A motor shaft's ball bearing, 28 mm outside, sits flush in a gearbox nose and must not be pulled out. The pull reaches 395 N.

From the bearing's axis, in its outer face:
- tapped M3 holes in the gearbox at (±28, 0);
- a lead sleeve, 7.9 mm, comes through at (−22.5, −7.5);
- a brush plate will be screwed onto this part with M3 at (−24.2, 14) and (24.2, −14);
- all must stay within a radius of 31.5 mm.

The commutator, up to 27 mm across, is already on the shaft when this part goes in, 6 mm from the bearing. A circlip on the 12 mm shaft lies against the inner ring and turns; its ears reach 9.5 mm from the axis. Carbon dust and warmth, no water. 3,000 a year.

The commutator is wider than any opening that could still hold the bearing, so a closed ring can't be slipped over it. The retainer has to come in from the side: a flat fork with a slot 21 mm wide, which passes the shaft and its circlip.

The bore is 24.4 mm. It covers the outer 1.8 mm of the bearing's ring over roughly 70% of the circle and stays clear of the turning parts. The outside radius is 31 mm.

It is laser cut from 3 mm S355 and blackened. That thickness leaves 3 mm to the commutator and gives the brush plate's M3 threads enough depth. Two 3.2 mm holes take the screws into the gearbox, each loaded with about 200 N. A 9 mm hole clears the lead sleeve.

The four screw holes are drilled in a jig after cutting, so that brushes and bearing share one reference.

The model, in build123d:

```python
"""Bearing fork."""

import math
from build123d import *

WORM_Y, WORM_Z = 52, -13
FORK_SCREW_R, WIRE_HOLE, WIRE_HOLE_D = 28, (74.5, -5.5), 8
FORK_T = 3
FORK_BORE = 24.4
FORK_SLOT = 21
BRUSH_PLATE_R = 31
BRUSH_FOOT_TURN = 150


def polar(r, angle):
    return r * math.cos(math.radians(angle)), r * math.sin(math.radians(angle))


BRUSH_WIRES = (WORM_Y - WIRE_HOLE[0], WORM_Z - WIRE_HOLE[1])
FORK_SCREWS, BRUSH_FEET = ([polar(FORK_SCREW_R, turn + a) for a in (0, 180)] for turn in (0, BRUSH_FOOT_TURN))


def fork_outline():
    with BuildSketch() as fork:
        Circle(BRUSH_PLATE_R)
        Circle(FORK_BORE / 2, mode=Mode.SUBTRACT)
        Rectangle(FORK_SLOT, 2 * BRUSH_PLATE_R, align=(Align.CENTER, Align.MAX), mode=Mode.SUBTRACT)
        with Locations(BRUSH_WIRES):
            Circle(WIRE_HOLE_D / 2 + 0.5, mode=Mode.SUBTRACT)
    return fork.sketch


with BuildPart() as fork:
    extrude(fork_outline(), FORK_T)
    with Locations(*FORK_SCREWS):
        Hole(1.6)
    with Locations(*BRUSH_FEET):
        Hole(1.5)  # M3

result = fork.part
```
